- Insulates the underside of a row of sixteen lithium cells from the earthed steel tray below.
- Datum: the row's centre. The cells cover 406.5 mm along the row and 174 mm across.
- Two metal end plates stand directly on the tray, with their inner faces 204.25 mm from the centre. They are bolted from below, outside these faces. The row's length scatters, so slots in the tray let one plate sit up to 1 mm nearer or farther.
- The tray is flat and 288 mm wide.
- A soft heat pad, 1.5 mm thick and 380.5 x 174 mm, lies between this part and the cells. Up to 36 W has to pass down through both.
- The battery's voltage to earth can reach 500 V. The surface path from cell to tray must be 8 mm or longer; caps insulate the row's ends, and their rims reach 12 mm in under the end cells, on top of this part.
- Load: 22.4 kg of cells, shaken at 2 g in transport.
- It must not feed a fire if a cell fails.
- Needed: 250,000 a year.

The sheet has to block 500 V yet let heat through, so it should be thin and reach well past the cells at front and rear. I use flame-retardant polycarbonate film of 0.5 mm, which is tough enough to lie under 22 kg of cells. With a conductivity of about 0.2 W/mK, 36 W through the pad's 0.066 m² costs 36 x 0.0005 / (0.2 x 0.066) = 1.4 K.

- **Width:** 200 mm. It stands out 13 mm beyond the cells at front and rear, so the surface path to the tray is longer than the 8 mm required. A sheet only as wide as the cells would leave their lower edges 2 mm above bare steel.
- **Length:** 405 mm, where the nominal space between the end plates is 408.5 mm. These stand on the tray itself, so the film can't run under them; here the caps insulate the cells. A film that fills the space has no play: if the row comes out 1 mm short, one plate lands on the film's edge and stands 0.5 mm off the tray. The shorter film leaves 1.75 mm at each end, or 0.75 mm at the movable plate of the shortest row, and the caps' rims still lap the film by more than 10 mm.
- **No holes:** all bolts lie beyond its ends.

A plain rectangle with 3 mm corners is cut on a steel-rule die, which needs little tooling.

The model, in CadQuery:

```python
"""Floor sheet."""

import cadquery as cq

CELLS = 16
CELL_T = 24
CUSHION_SET = 1.5
FILM, LINER_T, FLOOR_SHEET_W = 0.5, 1, 200  # insulating sheets
FLOOR_SHEET_PLAY = 1.75  # to each end plate; one may sit 1 nearer
CELL_PITCH = CELL_T + CUSHION_SET
ROW_L = CELLS * CELL_PITCH - CUSHION_SET
PRESS_X = ROW_L / 2 + LINER_T

result = (
    cq.Workplane("XY")
    .rect(2 * (PRESS_X - FLOOR_SHEET_PLAY), FLOOR_SHEET_W)
    .extrude(FILM)
    .edges("|Z")
    .fillet(3)
)
```
